When a robot arm travels by truck, a lock bar holds its upper arm to the turret. This part is the turret's end of that lock, and stays on in service.

Datum: an M12 thread, 22 deep, in a flat machined seat on the turret; x and y lie in the seat.

- An 8 mm dowel stands in the seat at (−20, 10), 10 proud.
- The lock bar bears on a flat face at y = −45, square to the seat. It is held there by two M6 screws at x = −16, 12 and 34 above the seat.
- Force from the bar: up to 8 kN along y, from the weight of the stretched, empty arm.
- In service a lug of the arm sweeps past 50 above the seat.
- Outdoor transport; 300 a year.

The bar needs a broad, hard face and good threads close to a moving arm. A plain steel block does that. It is milled from flat C45 bar, 44 × 66 × 46, and tumbled; a casting would need the same faces cut.

- The height of 46 leaves the passing lug 4 mm, and leaves 9 mm of steel above the upper M6 thread.
- One M12 screw, its head sunk 14 deep, clamps the block with some 70 kN. At a friction of 0.12 that holds about 8 kN, and the dowel backs it up.
- The dowel's main work is to stop the block from turning about its single screw. Its hole is reamed 11 deep from below, 1 more than the dowel stands proud.
- The two M6 threads are 12 deep, twice their diameter, for screws that are often undone.
- The upright corners are rounded by 3.

The part in CadQuery (millimetres):

```python
"""Stop block. Takes the transport lock of the upper arm.

The origin is the middle of the underside, z up from the seat; the brief's datum, the M12 thread, is at (8, 12).
"""

from math import radians, tan
import cadquery as cq

# ISO 4762 cap screws and their holes
M6, M6_PITCH, M6_CORE = 6, 1, 5
M12_CLEAR, M12_SINK = 13.5, 19.5
DRILL_POINT = 140
REAM_SPARE = 0.6  # drilled beyond a reamer's end

DOWEL = 8
DOWEL_LENGTH = 20
STOP_SIZE = (44, 66, 46)
STOP_CORNER = 3
STOP_SCREW, STOP_PIN, STOP_TAPS = (8, 12), (-12, 22), [(-8, -11), (-8, 11)]


def bit(size, depth, core, floor):
    """The solid that a tapped or reamed hole takes away, from its mouth at the origin down along -z."""
    point = core / 2 / tan(radians(DRILL_POINT / 2))
    return (
        cq.Workplane("XZ")
        .polyline([
            (0, 0),
            (size / 2, 0),
            (size / 2, -depth),
            (core / 2, -depth),
            (core / 2, -floor),
            (0, -floor - point),
        ])
        .close()
        .revolve(360, (0, 0), (0, 1))
        .val()
    )


ream_depth = DOWEL_LENGTH / 2 + 1
ream = bit(DOWEL, ream_depth, DOWEL - 0.2, ream_depth + REAM_SPARE)
tap = bit(M6, 12, M6_CORE, 12 + 3 * M6_PITCH)

# top
block = (
    cq.Workplane("XY")
    .box(*STOP_SIZE, centered=(True, True, False))
    .edges("|Z")
    .fillet(STOP_CORNER)
    .faces(">Z")
    .workplane(origin=(0, 0, 0))
    .pushPoints([STOP_SCREW])
    .cboreHole(M12_CLEAR, M12_SINK, 14)
)

# under
under = cq.Plane(origin=(*STOP_PIN, 0), xDir=(1, 0, 0), normal=(0, 0, -1))
block = block.cut(cq.Workplane(obj=ream.moved(cq.Location(under))))

# front
taps = (
    cq.Workplane("XZ", origin=(0, -STOP_SIZE[1] / 2, STOP_SIZE[2] / 2))
    .pushPoints(STOP_TAPS)
    .eachpoint(lambda loc: tap.moved(loc), useLocalCoordinates=True)
)
block = block.cut(taps)

result = block
```
